A hand-cranked upright screw, Tr26 x 5, raises the 165 kg head of a drilling machine, and this part passes its force to the slide that carries the head; 300 are needed a year. The slide's flat inner face lies 76 mm in front of the screw's axis and supplies oil through a 6 mm hole at the part's mid-height; between face and screw, the column has a slot 56 mm wide and 442 mm tall with corners of 7 mm radius, whose ends must stop the part after 392 mm of travel, and a wall stands 39 mm behind the axis. The load is 1.6 kN downward, or 3.4 kN upward if someone drills with 5 kN and has left the slide unclamped.

The slot sets the height: 442 - 392 = 50 mm. That gives ten turns of thread with about π x 23.5 x 2.5 x 10 = 1,850 mm² of flank, so 3.4 kN presses with only 1.8 MPa. Tin bronze runs well on a steel screw with little oil, and it wears before the screw does.

The part is a block milled from bar, 97 x 40 x 50 mm. At 40 mm wide it fits between the slot's corner radii, which leave 42 mm of flat end, so it stops squarely.

The load acts 76 mm from the slide and tries to tip the block with 3.4 kN x 76 mm = 258 N m. Two M10 threads, 26 mm apart and 26 mm deep, hold the front face to the slide; the more heavily loaded one takes about 258 x 38 / (38² + 12²) = 6.2 kN. Between them a 6 mm hole brings oil to the thread.

The part in OpenSCAD (millimetres):

```openscad
// Lift nut.

$fn = 96;

LIFT_WAY = [80, 25, 328];
LIFT_LAND = -190;
NUT_OIL_HOLE = 6;
NUT_LENGTH = 50;
LIFT_X = -140;
LIFT_D = 26;
LIFT_NUT_SCREWS = [-13, 13];

face = LIFT_LAND - LIFT_WAY[1] - 1 - LIFT_X;
back = 21;
half_width = 20;
corner = 12;
screw_d = 10;
screw_depth = 26;
eps = 0.01;

module outline() {
    hull() {
        translate([face, -half_width])
            square([back - corner - face, 2 * half_width]);
        for (side = [-1, 1])
            translate([back - corner, side * (half_width - corner)])
                circle(r = corner);
    }
}

difference() {
    linear_extrude(height = NUT_LENGTH, center = true)
        outline();

    cylinder(d = LIFT_D, h = 2 * NUT_LENGTH, center = true);

    for (z = LIFT_NUT_SCREWS)
        translate([face - eps, 0, z])
            rotate([0, 90, 0])
                cylinder(d = screw_d, h = screw_depth + eps);

    // what runs on down the screw oils the bevel gears
    rotate([0, -90, 0])
        cylinder(d = NUT_OIL_HOLE, h = -face + eps);
}
```
